Needed: the shaft that turns the pointer of a vacuum gauge through 270°. Heights are from the front face of the rear plate.

- **Bearings:** a 2 mm hole in the rear plate and a 2.5 mm hole in the front plate, both 1.5 mm thick. The front plate starts at 10 mm and is slipped on last.
- **Drive:** a toothed sector, module 0.3, 20°, 198 teeth to the full circle, 1 mm thick with its middle at 7 mm. Centre distance 32.45 mm; the shaft turns eleven times as far.
- **Hairspring:** 2 mm wide, middle at 3 mm, inner radius 2.2 mm, soldered on.
- **Pointer hub:** bore tapering 1:20, from 2.4 mm at 14.4 mm to its front end at 17.5 mm. It is pushed on with 40 N and must come off again for calibration.
- **Torque:** 0.3 N·mm at most.
- **Conditions:** no oil, -60 to +60 °C, ten years.
- **Quantity:** 10,000 a year.

A ratio of 11 against 198 teeth asks for 18 teeth. That is just above the 17 at which a 20° hob starts to undercut. The teeth are 6 mm over their tips, too small for a separate pinion to be worth fixing on, so shaft and teeth are one piece of nickel silver, turned and then hobbed. It solders well and runs dry in brass plates.

The tooth roots lie at 4.65 mm. The shaft is 4.4 mm behind the teeth and 4 mm in front, so the hob runs out on both sides without marking it. The 4.4 mm part is also the hairspring's seat.

The pivots are 1.95 and 2.45 mm, each with 0.05 mm of play, and the shoulders leave 0.1 mm at either plate. Nothing in front of the front shoulder is thicker than 2.45 mm, so the plate slips over. The last 4 mm taper 1:20 for the hub.

The 40 N push rests on the rear shoulder: 40 / 12.1 mm² = 3.3 MPa.

The model, in CadQuery:

```python
"""Pinion shaft. z = 0 is its rear end, 1.4 mm behind the front face of the rear plate; z points to the front."""

from math import acos, cos, degrees, pi, radians, sin, tan
import cadquery as cq


def polar(r, angle):
    return r * cos(radians(angle)), r * sin(radians(angle))


MODULE = 0.3
PINION_TEETH = 18
BACKLASH = 0.04
PLATE_T = 1.5
PIVOT_D = 2
JOURNAL_D = 2.5
PIVOT_PLAY = 0.05
LEAD_IN = 0.3
FACE_W = 4
TAPER = 1 / 20
SPIRAL_IN = 2.2
PIVOT = (PIVOT_D - PIVOT_PLAY, PLATE_T)
PINION = [PIVOT, (2 * SPIRAL_IN, 4.9), (MODULE * (PINION_TEETH + 2), FACE_W), (4, 0.9),
          (JOURNAL_D - PIVOT_PLAY, 3.5), (JOURNAL_D - PIVOT_PLAY, 4)]  # the last step tapers


def stepped(steps, lead_in):
    """A round piece that stands on z = 0, with a chamfer at its foot."""
    body = cq.Workplane("XY")
    for n, (d, length) in enumerate(steps):
        body = body.union(
            cq.Workplane("XY", origin=(0, 0, height(steps[:n]))).circle(d / 2).extrude(length)
        )
    return body.faces("<Z").edges().chamfer(lead_in)


def height(steps):
    return sum(length for _, length in steps)


def tooth_gap(teeth):
    """The gap between two 20 degree involute teeth, on the x axis."""
    pitch = MODULE * teeth / 2

    def flank(r):
        roll = acos(min(1, pitch * cos(radians(20)) / r))
        return polar(r, degrees((pi * MODULE + BACKLASH) / 4 / pitch + tan(roll) - roll - tan(radians(20))) + 20)

    upper = [flank(pitch + MODULE * n) for n in (-1.25, 0, 1.25)]
    lower = [(x, -y) for x, y in upper]
    return (
        cq.Workplane("XY")
        .moveTo(*lower[0])
        .threePointArc(lower[1], lower[2])
        .lineTo(*upper[2])
        .threePointArc(upper[1], upper[0])
        .close()
        .extrude(FACE_W)
    )


d, length = PINION[-1]
taper = cq.Solid.makeCone(
    d / 2, (d - TAPER * length) / 2, length, pnt=cq.Vector(0, 0, height(PINION[:-1]))
)
gap = tooth_gap(PINION_TEETH).val()
gaps = (
    cq.Workplane("XY", origin=(0, 0, height(PINION[:2])))
    .polarArray(0, 180 / PINION_TEETH, 360, PINION_TEETH)
    .eachpoint(lambda loc: gap.moved(loc), True)
)
shaft = stepped(PINION[:-1], LEAD_IN).union(cq.Workplane(obj=taper)).cut(gaps)

result = shaft
```
